Two 22 mm anodised aluminium bars slide by hand in their holders on a welding carriage, and neither may turn. Each bar has a lengthwise groove, 6 mm wide and 3 mm deep, closed at both ends. In one holder the part sits in a closed round-ended slot, 6 × 18 mm; in the other, in an open keyway 6 mm wide that reaches 14.3 mm from the bar's axis. An M4 set screw behind it presses it into the groove to give the slide some drag, and must also keep it in place along the open keyway. The bar's torque reaches 12 N m, and the groove's ends stop the travel against this part. It runs dry. 400 are needed a year.

Brass, because it slides dry on anodised aluminium and wears before the bar does. It is milled from flat bar in two set-ups.

The key is 6 mm high, half in the groove and half in the holder. In the open keyway that leaves 0.3 mm behind it, so the set screw alone sets the drag. Width and length are 0.04 mm under the slot's 6 × 18 mm, and the round ends fit both the slot and the ends of the groove.

The flat flanks are 12 mm long and touch the bar over about 2.6 mm of height. At 9.3 mm from the axis, 12 N m gives 1,290 N, or about 41 MPa.

A flat-bottomed dimple in the back, 4.1 mm wide and 2 mm deep, takes the screw's tip and holds the key lengthwise.

CAD program (CadQuery, mm):

```python
"""Guide key."""

import cadquery as cq

RUN = 0.04

KEY_W = 6
KEY_L = 18
KEY_SEAT = 3
KEY_HOLE_D = 4.1  # dimple for the backing screw, with a flat floor
KEY_HOLE_DEPTH = 2

result = (
    cq.Workplane("XY")
    .slot2D(KEY_L - RUN, KEY_W - RUN)
    .extrude(2 * KEY_SEAT)
    .faces(">Z")
    .workplane(origin=(0, 0, 2 * KEY_SEAT))
    .circle(KEY_HOLE_D / 2)
    .cutBlind(-KEY_HOLE_DEPTH)
)
```
